An emergency parachute rides on top of a cargo drone in a round container. This part is the container's wall. Heights are from the upper face of the floor disc.

1. The floor disc is 207 mm across and is joined to the wall.
2. The packed parachute weighs 2.8 kg. It is 198 mm across up to a height of 174 mm, narrows to 186 mm at 179 mm, and rises into the lid.
3. The lid has a spigot 198 mm across and 12 mm long, with a foam ring that is 202.6 mm across when free. The ring's friction must hold the lid until the parachute throws it off.
4. Four 6 mm cords, 26 mm wide side by side, leave at the back below the lid. They carry the opening load past this part.
5. A finger must get under the lid at the same place.
6. Rain and sun; 100 a year.

With the opening load carried by the cords, the wall only has to locate the pack and grip the lid. That allows thin drawn tube: 6061, 203.2 mm outside with a 1.6 mm wall, sawn to length. It weighs about half a kilogram.

The bore of 200 mm leaves 1 mm round the parachute and squeezes the lid's foam by 1.3 mm all round. A 0.7 mm round inside the mouth leads the foam in.

The height is 192 mm: 179 mm to the top of the parachute's shoulder, 12 mm of spigot and 1 mm of room. At the back, a notch 30 mm wide takes the four cords. It is 28 mm deep, so 16 mm stay open below the spigot, and the same notch gives a finger access to the lid's rim.

Square edges could chafe the cords in flight and cut them as the parachute drags them out. So the notch's edges, and the rim that they run into, are rounded to 0.7 mm inside and out, and polished. That leaves 0.2 mm of flat in the 1.6 mm wall. The notch's four corners have a radius of 3 mm, as the cords have, and the rounding runs on through them without a break.

The model, in FreeCAD:

```python
"""Canister. The bridle leaves by the notch, which also lets a finger under the lid."""

import FreeCAD as App
import Part
from FreeCAD import Vector

CAN_D, CAN_WALL, CAN_H = 203.2, 1.6, 192
CAN_BORE = CAN_D - 2 * CAN_WALL
CAN_NOTCH, CAN_ROUND = (30, 28, 3), 0.7                 # the bridle's way out at the back: width, depth, corner; the round of its edges and the rim's


def along_y(edge):
    """Whether an edge is straight and parallel to Y."""
    return isinstance(edge.Curve, Part.Line) and abs(edge.Curve.Direction.y) > 0.9999


width, depth, corner = CAN_NOTCH
r = CAN_BORE / 2
can = Part.makeCylinder(CAN_D / 2, CAN_H).cut(Part.makeCylinder(r, CAN_H))
can = can.cut(Part.makeBox(width, 20, 2 * depth, Vector(-width / 2, r - 10, CAN_H - depth))).removeSplitter()
can = can.makeFillet(corner, [e for e in can.Edges if along_y(e)])
# The cords run over these edges, which are polished
can = can.makeFillet(CAN_ROUND, [e for e in can.Edges if e.CenterOfMass.z > CAN_H - depth - 1 and not along_y(e)])

result = can
Part.show(result)
```
